Design the removable back of an X-ray table's pedestal, behind which lie mains supplies, an inverter and a motor that need air. Datum is the tilt axis where it crosses the pedestal's rear edge. The pedestal's outer faces are at x = -605 and x = 80; its roof passes 80 mm from the axis and falls 15° to the left; the floor plate is at z = -640. Each side wall has M5 threads 8 mm in front of the rear edge, at z = -611, -424 and -237. A 190 mm hub ends flush with that edge, and cables need up to 50 mm behind it.

A carriage passes above: its underside is a plane 105 mm from the axis, turning from 15° head-down to upright. The cover carries five M25 sockets, a mains switch with a 32 x 28 mm face and four M3 threads, 19 mm apart across and 42 mm in height, and an earth point. A cable clamp, 53 mm wide and 27 mm high, stands on the floor plate at x = 0, from 21 to 51 mm behind the pedestal's edge. Yearly need: 200.

Everything points to a shallow tray that slips over the pedestal. It is 2 mm DC01 sheet, laser-cut and flanged on the brake. The flanges are 70 mm deep, overlap the walls by 18 mm and take six M5 screws from the sides. The left, roof and right flanges each stand 0.5 mm off the pedestal, which makes the tray 686 mm wide inside. At 685 mm, just as wide as the pedestal is outside, and with the roof flange right on the roof, it would bind on the powder alone, with nothing left for weld error. The screws draw the sides up to the walls. The back stands 52 mm behind the pedestal's edge, which gives the cables their room.

If roof and right wall simply met, their corner would lie about 135 mm from the axis and hit the carriage. I cut it off with a slanting flange that stays inside 105 mm. Near the hub the flanges are notched to clear it.

Air enters through 14 slots low down and leaves through 27 higher up, each 80 x 6 mm. The sockets sit in a row at z = -540, with the switch to their left. The lower edge is notched 55 mm wide round the cable clamp, so the cover comes off without unplugging those cables. It ends 2 mm above the floor plate.

The model, in build123d:

```python
"""Rear cover. The origin lies on the tilt axis, in the cover's outer face, 52 mm behind the pedestal's rear edge; -y points to the front."""

import math
from build123d import *

FRONT = (0, -1, 0)
BACK = (0, 1, 0)
LEFT = (-1, 0, 0)
RIGHT = (1, 0, 0)


def grid(us, vs):
    return [(u, v) for u in us for v in vs]


def pair(half, middle=0):
    return [middle - half, middle + half]


def row(middle, pitch, count):
    return [middle + pitch * (k - (count - 1) / 2) for k in range(count)]


def polar(radius, angle, centre=(0, 0)):
    return centre[0] + radius * math.cos(math.radians(angle)), centre[1] + radius * math.sin(math.radians(angle))


def about(centres, pattern):
    return [(u + du, v + dv) for u, v in centres for du, dv in pattern]


def tan(angle):
    return math.tan(math.radians(angle))


def cos(angle):
    return math.cos(math.radians(angle))


TILT_Z = 660
TILT_RANGE = [-15, 90]
CLEAR = {3: 3.4, 4: 4.5, 5: 5.5, 6: 6.6, 8: 9, 10: 11, 12: 13.5, 14: 15.5, 16: 17.5}
BASE_T = 20
WALL_Y = 565
SKIN_T = 6
PED_DEPTH = 218
PED_LEFT, PED_REACH, PED_FOOT = -605, 80, BASE_T - TILT_Z
PED_SLOPE = -TILT_RANGE[0]  # the roof falls away under the carriage at full head-down tilt
REAR_COVER_Y, REAR_COVER_T, REAR_COVER_DEPTH, REAR_SCREWS = 835, 2, 70, grid([775], row(-424, 187, 3))
REAR_COVER_PLAY = 0.5  # at each side wall and over the roof: room for powder and weld error
HUB_D = 190
BREAKER = (-255, -550)
BREAKER_HOLES = grid(pair(9.5), pair(21))
BREAKER_BOSS = (32, 28)
SOCKETS, FITTING_D = grid(row(-80, 55, 5), [-540]), 25  # mains, control, stator, image and dose plugs
HV_CLAMP = (0, 819)
HV_CLAMP_SIZE = (53, 30, 27)
REAR_VENTS = grid(row(-280, 110, 3), row(-250, 16, 9)) + grid(pair(55, -445), row(-560, 16, 7))  # air goes in below and out behind the inverter
REAR_VENT = (80, 6)
EARTH_STUDS = [(-88, -295), (-230, -480)]
HIGH = (Align.CENTER, Align.CENTER, Align.MAX)


def at(points, x=None, y=None, z=None):
    """Points of a flat pattern on the plane where one coordinate is given."""
    return [(x, u, v) if x is not None else (u, y, v) if y is not None else (u, v, z) for u, v in points]


def facing(point, way):
    """A place whose z points along way."""
    return Plane(point, x_dir=(0, 1, 0) if abs(way[0]) > 0.9 else Vector(1, 0, 0) - Vector(way) * way[0], z_dir=way).location


def drill(points, way, d, depth):
    """Holes that are entered from the side way."""
    with Locations(*[facing(p, way) for p in points]):
        Cylinder(d / 2, depth, align=HIGH, mode=Mode.SUBTRACT)


def block(x, y, z, mode=Mode.ADD):
    """A box between two values on each axis."""
    with Locations((sum(x) / 2, sum(y) / 2, sum(z) / 2)):
        Box(abs(x[1] - x[0]), abs(y[1] - y[0]), abs(z[1] - z[0]), mode=mode)


def outline(points, radius=0, mode=Mode.ADD):
    """A polygon with rounded corners; a third number is a corner's own radius."""
    corners = [p[:2] for p in points]
    if sum(a[0] * b[1] - a[1] * b[0] for a, b in zip(corners, corners[1:] + corners[:1])) < 0:
        corners.reverse()
    face = Face(Wire.make_polygon([(*p, 0) for p in corners]))
    for p in points:
        if r := p[2] if len(p) > 2 else radius:
            face = face.fillet_2d(r, [face.vertices().sort_by_distance((*p[:2], 0))[0]])
    add(face, mode=mode)


def window(u, v, radius=0, mode=Mode.SUBTRACT):
    outline([(u[0], v[0]), (u[1], v[0]), (u[1], v[1]), (u[0], v[1])], radius, mode)


def inset(points, distance):
    """An open polyline moved to its left, with mitred corners."""
    ways = [(Vector(*b[:2]) - Vector(*a[:2])).normalized() for a, b in zip(points, points[1:])]
    normals = [Vector(-w.Y, w.X) for w in [ways[0], *ways, ways[-1]]]
    moved = [Vector(*p[:2]) + (m + n) * (distance / (1 + m.dot(n))) for p, m, n in zip(points, normals, normals[1:])]
    return [(p.X, p.Y) for p in moved]


def strip(points, t, radius):
    """The section of bent sheet: it lies to the left of the points; radius is the inner one of each bend, or a point's third number."""
    turns = [0, *[(b[0] - a[0]) * (c[1] - b[1]) - (b[1] - a[1]) * (c[0] - b[0]) for a, b, c in zip(points, points[1:], points[2:])], 0]
    radii = [p[2] if len(p) > 2 else radius for p in points]
    near = [(*p[:2], turn and r + t * (turn > 0)) for p, turn, r in zip(points, turns, radii)]
    far = [(*p, turn and r + t * (turn < 0)) for p, turn, r in zip(inset(points, t), turns, radii)]
    outline(near + far[::-1])


def flange(a, b, out, up, t, height, radius=None):
    """A square flange along the sheet's edge from a to b. The bend, of inner radius t unless one is given, goes on along out and turns toward up."""
    plane, r = Plane(a, x_dir=out, z_dir=Vector(out).cross(Vector(up))), radius or t
    with BuildSketch(plane) as section:
        strip([(-t, 0), (r + t, 0), (r + t, height)], t, r)
    extrude(section.sketch, amount=(Vector(b) - Vector(a)).length, dir=Vector(b) - Vector(a))


HUB_TOUCH = math.sqrt((HUB_D / 2) ** 2 - (PED_REACH - SKIN_T) ** 2)  # where roof and right wall end on the hub


def pedestal_line(reach):
    """The roof's end at the hub, its knee and the left wall's foot, for a face at that distance from the tilt axis."""
    left = PED_LEFT + PED_REACH - reach
    return [polar(HUB_TOUCH, 180 + PED_SLOPE, polar(reach, 90 + PED_SLOPE)), (left, reach / cos(PED_SLOPE) + left * tan(PED_SLOPE)), (left, PED_FOOT)]


t, edge = REAR_COVER_T, PED_REACH + REAR_COVER_PLAY - REAR_COVER_T
_, knee, (left, _) = pedestal_line(edge)
past, foot = HUB_TOUCH + 2, PED_FOOT + 2  # its corner is cut off, for the carriage to pass at any tilt
rim = [(left, foot), knee, polar(past, PED_SLOPE, polar(edge, 90 + PED_SLOPE)), (edge, past), (edge, foot)]
with BuildPart() as cover:
    with BuildSketch(Plane.XZ):
        outline(rim)
        with Locations(REAR_VENTS):
            SlotOverall(*REAR_VENT, mode=Mode.SUBTRACT)
        with Locations(BREAKER):
            RectangleRounded(*[side + 1 for side in BREAKER_BOSS], 1, mode=Mode.SUBTRACT)
        window(pair(HV_CLAMP_SIZE[0] / 2 + 1, HV_CLAMP[0]), (PED_FOOT - 10, PED_FOOT + HV_CLAMP_SIZE[2] + 1), 1)
    extrude(amount=t, dir=FRONT)
    for a, b in zip(at(rim, y=0), at(rim[1:], y=0)):
        way = (Vector(b) - Vector(a)).normalized()
        flange(Vector(a) + way * (t * (a[2] > foot)), Vector(b) - way * (t * (b[2] > foot)), (-way.Z, 0, way.X), FRONT, t, REAR_COVER_DEPTH)
    notch = (-REAR_COVER_DEPTH, WALL_Y + PED_DEPTH + 1 - REAR_COVER_Y)  # the flanges clear the hub
    block((0, HUB_D), notch, (-HUB_TOUCH - 5, 2 * HUB_D), Mode.SUBTRACT)
    with Locations(Rot(0, -PED_SLOPE, 0)):
        block((-HUB_TOUCH - 5, HUB_D), notch, (0, HUB_D), Mode.SUBTRACT)
    screws = [(y - REAR_COVER_Y, z) for y, z in REAR_SCREWS]
    drill(at(screws, x=PED_LEFT - REAR_COVER_PLAY - t), LEFT, CLEAR[5], t)
    drill(at(screws, x=PED_REACH + REAR_COVER_PLAY + t), RIGHT, CLEAR[5], t)
    drill(at(SOCKETS, y=0), BACK, FITTING_D + 0.4, t)
    drill(at(about([BREAKER], BREAKER_HOLES), y=0), BACK, CLEAR[3], t)
    drill(at(EARTH_STUDS[1:], y=0), BACK, 5, t)  # M5 self-clinching stud; the sheet round it is masked from the powder

result = cover.part
```
